The mower's half of a charging contact, one on each flank of its nose. Datum: middle of the nose, on the flat seat under its plastic cap.

- A spring arm in the station slides along the flank and presses inward with about 3.5 N. It needs a smooth upright face 53 mm from the middle. The arm covers heights from -5 to +11 mm.
- The cap's side is 51 mm from the middle and 61 mm long. Its lower edge has a notch 52.4 mm long and 0.61 mm high, where the metal comes out.
- Under the cap, 20 mm from the middle, is a boss for a 2.9 mm screw that comes up through the seat.
- The charging lead, cores of 1.6 mm, rises through a grommet 16 mm across in the middle and is soldered on.
- Current 1.3 A at 28 V. The two poles must stay apart.
- Rain, dew, fertiliser; daily docking.
- 100,000 a year.

Docking wipes this face every day in the wet, so I want a metal that conducts, solders and doesn't rust: phosphor bronze, 0.61 mm thick. A plain L does the whole job, blanked and bent once at a 1.25 mm inside radius, about twice the thickness, so it doesn't crack.

The upright flange is 52 mm long and 5.5 mm high. The length gives the arm room to land early or late, and at this height the arm overlaps it above and below. The flat leg narrows to a 12 mm tab that runs under the cap to 9 mm from the middle. There it clears the grommet, takes the solder joint and leaves 18 mm between the poles.

One 3.4 mm hole lets the cap's own screw clamp the tab to the seat. The notch in the cap's edge, 0.4 mm longer than the strip, keeps it from turning about that screw. Pressing with 3.5 N at the flange's top bends the tab with about 19 N mm, some 26 MPa. Beside the hole 5 mm² of metal remain, ample for 1.3 A.

CAD program (FreeCAD, mm):

```python
"""Charging strip."""

import math
import FreeCAD as App
import Part
from FreeCAD import Vector

SMALL_CLEAR = 3.4
STRIP_X = 53
STRIP_LENGTH = 52
STRIP_HIGH = 5.5
STRIP_GAUGE = 0.61
NOSE_SCREW_X = 20
STRIP_TAB = (9, 43, 12)
STRIP_BEND = 1.25


def block(x, y, wide, long, z0, z1, r):
    box = Part.makeBox(wide, long, z1 - z0, Vector(x - wide / 2, y - long / 2, z0))
    uprights = [e for e in box.Edges if e.BoundBox.ZLength > (z1 - z0) / 2]
    return box.makeFillet(r, uprights)


def strip_section(start, y):
    """The section of the bent strip, on the plane at y."""
    outer = STRIP_BEND + STRIP_GAUGE
    bend_x = STRIP_X - outer

    def arm(radius, degrees):
        a = math.radians(degrees)
        return Vector(bend_x + radius * math.cos(a), y, outer + radius * math.sin(a))

    inner_end = Vector(STRIP_X - STRIP_GAUGE, y, STRIP_HIGH)
    outer_end = Vector(STRIP_X, y, STRIP_HIGH)
    low = Vector(start, y, 0)
    high = Vector(start, y, STRIP_GAUGE)
    edges = [
        Part.LineSegment(low, arm(outer, -90)),
        Part.Arc(arm(outer, -90), arm(outer, -45), arm(outer, 0)),
        Part.LineSegment(arm(outer, 0), outer_end),
        Part.LineSegment(outer_end, inner_end),
        Part.LineSegment(inner_end, arm(STRIP_BEND, 0)),
        Part.Arc(arm(STRIP_BEND, 0), arm(STRIP_BEND, -45), arm(STRIP_BEND, -90)),
        Part.LineSegment(arm(STRIP_BEND, -90), high),
        Part.LineSegment(high, low),
    ]
    return Part.Face(Part.Wire([e.toShape() for e in edges]))


start, shoulder, wide = STRIP_TAB
strip = strip_section(start, -STRIP_LENGTH / 2).extrude(Vector(0, STRIP_LENGTH, 0))
for side in (1, -1):
    strip = strip.cut(block(shoulder - 25, side * (wide / 2 + 20), 50, 40, -1, 2, 1))
strip = strip.cut(Part.makeCylinder(SMALL_CLEAR / 2, STRIP_GAUGE + 2, Vector(NOSE_SCREW_X, 0, -1)))

result = strip.removeSplitter()
Part.show(result)
```
